Seal the joint between a small steel connector plate and the painted steel cover of a rotary table. Coolant splashes it, without pressure.

The plate is 100 mm square with 6 mm corners. Behind it the cover has a round 76 mm opening on the same centre, full of wires and posts that must stay free. Four M5 screws on an 82 mm square hold the plate. Each passes through a washer, 10 mm across and 1 mm thick, that lies between the two sheets and fixes their gap at 1 mm. Neither sheet is machined flat. The plate comes off now and then for wiring. Quantity: 60 a year.

Two unmachined sheets need a seal that follows their waviness under little force, so this is closed-cell nitrile foam, which does not soak up coolant. It is cut on a knife plotter, as 60 a year pays for no die. It must not be laser cut: most nitrile foam is blended with PVC, which gives off toxic hydrogen chloride when burnt.

The foam is 1.5 mm thick and the washers stop the plate at 1 mm, a squeeze of one third that no screw can exceed.

The outline matches the plate: 100 mm square with 6 mm corners. The 76 mm window matches the cover's opening, so no foam hangs among the wires. The band is 12 mm wide at its narrowest, in the middle of each side. Four 10 mm holes hold the washers in place during assembly, with 4 mm of foam left outside them.

CAD program (OpenSCAD, mm):

```openscad
// Connector gasket.

$fn = 192;

GASKET = 1.5;  // foam, squeezed down to the washers that lie in its holes
SPACER_D = 10;
PANEL_SIZE = [100, 100];
PANEL_CORNER = 6;
PANEL_OPENING = 76;
PANEL_SCREWS = [for (x = [-82 / 2, 82 / 2], y = [-82 / 2, 82 / 2]) [x, y]];

// holes: a list of [diameter, places]
module make_sheet(size, corner, thickness, holes) {
    linear_extrude(thickness)
        difference() {
            offset(r = corner)
                square(size - 2 * [corner, corner], center = true);
            for (hole = holes, place = hole[1])
                translate(place)
                    circle(d = hole[0]);
        }
}

make_sheet(PANEL_SIZE, PANEL_CORNER, GASKET,
           [[SPACER_D, PANEL_SCREWS], [PANEL_OPENING, [[0, 0]]]]);
```
